At the end of each front arm of a night-flying drone sits a blue lamp. Please design its window, which should glow evenly and not show the LED as a point.

Take z = 0 at the floor of the arm's pocket, pointing outward. The pocket is an oval with full round ends: 7.23 × 11.23 mm at the floor, 7.27 × 11.27 mm at its mouth at z 2.1. A lamp board, 5 × 9 mm with round ends and 0.8 mm thick, lies centred on the floor; keep 1.2 mm free above it for its parts. The window may stand up to 2 mm out of the mouth.

It meets sun, dust, an odd splash and knocks; a hand may push on it with 15 N. Each drone has two, so we need 100,000 a year.

An even glow calls for a diffusing material with some distance from the LED. I use a cup in diffusing PC, which also stands knocks well, in a UV-stabilised grade, since plain PC yellows in the sun. It is injection moulded with its open side on the parting.

The rim is 7.16 × 11.16 mm, which leaves about 0.04 mm a side at the pocket's floor: centred, with room for a film of glue. It rests on the floor, so a 15 N push goes into the arm and not into the lamp board.

The 1 mm wall leaves a cavity of 5.2 × 9.2 mm round the board. It is 2.9 mm deep, so 2.1 mm stays free above the board. The roof is 1.1 mm thick, close to the wall, so that it cools evenly.

One LED in the middle would miss the even glow. With the roof 1.4 mm above the board, its ends 4.5 mm away would get (1.4² / (1.4² + 4.5²))² = 0.008 of the direct light that falls straight above the LED; at the 2.1 mm that I use they would get 0.03, and the LED would still show as a bright spot. So I ask the lamp board's designer for eight LEDs on the boards of these two lamps: 1.0 × 0.5 mm, at most 0.6 mm high, in two rows of four, 2.2 mm apart both ways.

The roof then lies 1.5 mm above the LEDs. Midway between four of them, 1.56 mm to the side of each, it gets (1.5² / (1.5² + 1.56²))² = 0.23 from each, and 1.03 from all eight. Straight above an inner LED it gets 1.39 from all eight, so midway has about three quarters of that. With the roof 0.7 mm lower it would have less than a fifth. The roof's edges get about three tenths, and what the milky walls throw back. A first cup, lit in the dark, must show that no points are left.

The cup is 4.0 mm high in all and stands 1.9 mm out of the mouth. Its outer edge is bevelled in two steps, so that it sheds a glancing knock.

CAD program (CadQuery, mm):

```python
"""Tip lens."""

from math import radians, tan
import cadquery as cq

WALL = 1.0
TIP_LAMP = (7.2, 11.2, -8.7, 13.3)
LAMP_SEAT = 11.2


def slope(angle):
    return tan(radians(angle))


def stack(w, h, levels):
    """A solid with straight flanks through levels of (height, inset) of an upright oval."""
    body, below = cq.Workplane("XY"), 0
    for z, inset in levels:
        body = body.workplane(offset=z - below).slot2D(h - 2 * inset, w - 2 * inset, 90)
        below = z
    return body.loft(ruled=True)


def make_tip_lens():
    """Diffusing cup over the tip lamp; its rim is at z = 0."""
    w, h, _, mouth = TIP_LAMP
    top = mouth - LAMP_SEAT + 1.9  # the roof lies 1.5 above the LEDs, so that their light blends
    cup = stack(w, h, [(0, 0.02), (top - 0.8, 0.06), (top - 0.25, 0.4), (top, 1.0)])
    cavity = stack(w, h, [(-0.1, WALL), (top - 1.1, WALL + (top - 1.0) * slope(1))])
    return cup.cut(cavity)


result = make_tip_lens()
```
